- Carries the control radio, its rain hood and two aerials above one end of a camera rover.
- Datum: above the middle of the axle, x towards the bumper.
- Four posts with M5 threads stand at (-126, ±47) and (-40, ±47).
- The radio sits on top, with M4 threads in its base at (-82, ±72). Its two aerial sockets and its lead leave downwards at x -82, between y -44 and 56.
- The hood covers 180 × 256 mm, centred at (-60, 0). Two M4 screws hold it from below at (-60, ±112).
- Outside the hood stand a tall aerial at (52, -70), foot 26 mm, and a short one at (-120, 150), foot 22 mm. Each has an M12 stud and a nut.
- About 1.5 kg in all, shaken on rough grass, in rain.
- 40 a year.

All the fixings lie in one plane, so a flat sheet is enough. I laser-cut it from 2 mm 5052-H32 and anodise it. The four posts stand 86 × 94 mm apart, ahead of the radio and behind it, where most of the weight is.

The main outline follows the hood's 180 × 256 mm footprint, so the hood's edge rests on metal all round.

Two tabs carry the aerials outside it. One reaches to x 70 and the other to y 166, which leaves about 10 mm of sheet or more beyond each 12.4 mm hole, under the nut. Inner corners rounded to 6 mm keep the tabs from cracking as the aerials whip.

A window of 24 × 126 mm under the radio lets both aerial plugs and the lead pass straight down. The holes are 5.5 mm for the posts and 4.5 mm for radio and hood.

The part in CadQuery (millimetres):

```python
"""Radio tray."""

import cadquery as cq

BOTH = (1, -1)
CLEAR = {3: 3.4, 4: 4.5, 5: 5.5, 6: 6.6, 8: 9}
INNER_POSTS, MIDDLE_POSTS = ([(x, s * y) for s in BOTH] for x, y in ((-126, 47), (-40, 47)))
TRAY_T = 2
HOOD_X, HOOD_SCREWS = -60, [(0, 112), (0, -112)]
RADIO_SCREWS = [(-22, 72), (-22, -72)]
STALK_AT = (52, -70)
WHIP_AT = (-120, 150)


def slab(corners, thickness):
    """A plate through corners (x, y, radius)."""
    plate = cq.Workplane("XY").polyline([c[:2] for c in corners]).close().extrude(thickness)
    for x, y, r in corners:
        corner = cq.selectors.NearestToPointSelector((x, y, thickness / 2))
        plate = plate.edges("|Z").edges(corner).fillet(r)
    return plate


window = (
    cq.Workplane("XY")
    .box(24, 126, TRAY_T, centered=(True, True, False))
    .edges("|Z")
    .fillet(6)
    .translate((HOOD_X - 22, 0, 0))
)

tray = (
    slab([(-150, 166, 10), (-96, 166, 10), (-96, 128, 6), (30, 128, 20), (30, -50, 6), (70, -50, 10), (70, -90, 10), (30, -90, 6), (30, -128, 20), (-150, -128, 20)], TRAY_T)
    .faces(">Z")
    .workplane(origin=(0, 0, 0))
    .pushPoints(INNER_POSTS + MIDDLE_POSTS)
    .hole(CLEAR[5])
    .pushPoints([(HOOD_X + x, y) for x, y in HOOD_SCREWS + RADIO_SCREWS])
    .hole(CLEAR[4])
    .pushPoints([STALK_AT, WHIP_AT])
    .hole(2 * 6.2)
    .cut(window)
)

result = tray
```
